When a gripper's jaws are open, a gap of 21 x 18.3 mm between them exposes the drive from below. A cover must keep chips and fingers out. Datum: middle of the housing's underside, z up into the housing, x along the jaws, mm.

- Housing: a recess 32.6 x 40.6 (x by y), corners R4, with its seat at z 1.5, and M2.5 threads at (±11, ±15.5) for countersunk screws with 5.6 heads.
- Jaws and drive pass above, no lower than z 2 within x ±17. Further out the jaws reach down to z -1, and these steps come in to x ±17 when the jaws close.
- Fingers sweep below, at z -1; nothing may reach them.
- No working load; dry halls with light dust.
- 1,200 a year.

A flat plate is enough, since nothing loads it. It is laser-cut from stainless 304, which needs no coating, and a laser needs no tool for 1,200 a year.

At 1.5 mm the plate fills the recess flush. That leaves 0.5 mm to the jaws above and 1 mm to the fingers below. The outline is 32 x 40 mm with R4 corners, 0.3 mm inside the recess on each side. Along the jaws it overlaps the 21 mm gap by 5.5 mm at each end, and stops 1 mm short of the closed jaws' steps.

The four holes are 3.6 mm, countersunk at 90° to 5.6 mm. The sink is 1 mm deep, so the heads lie flush and 0.5 mm of straight hole is left below it.

The model, in CadQuery:

```python
"""Cover sheet. The outer face is at z = 0."""

import cadquery as cq

SHEET_L = 32
SHEET_W = 40
SHEET_T = 1.5
SHEET_R = 4
SHEET_SCREW_X = 11
SHEET_SCREW_Y = 15.5
SHEET_HOLE_D = 3.6
SHEET_SINK_D = 5.6
SIDES = (1, -1)
SHEET_SCREWS = [(i * SHEET_SCREW_X, i * j * SHEET_SCREW_Y) for i in SIDES for j in SIDES]

sheet = (
    cq.Workplane("XY")
    .box(SHEET_L, SHEET_W, SHEET_T, centered=(True, True, False))
    .edges("|Z")
    .fillet(SHEET_R)
    .faces("<Z")
    .workplane(origin=(0, 0, 0))
    .pushPoints(SHEET_SCREWS)
    .cskHole(SHEET_HOLE_D, SHEET_SINK_D, 90)
)

result = sheet
```
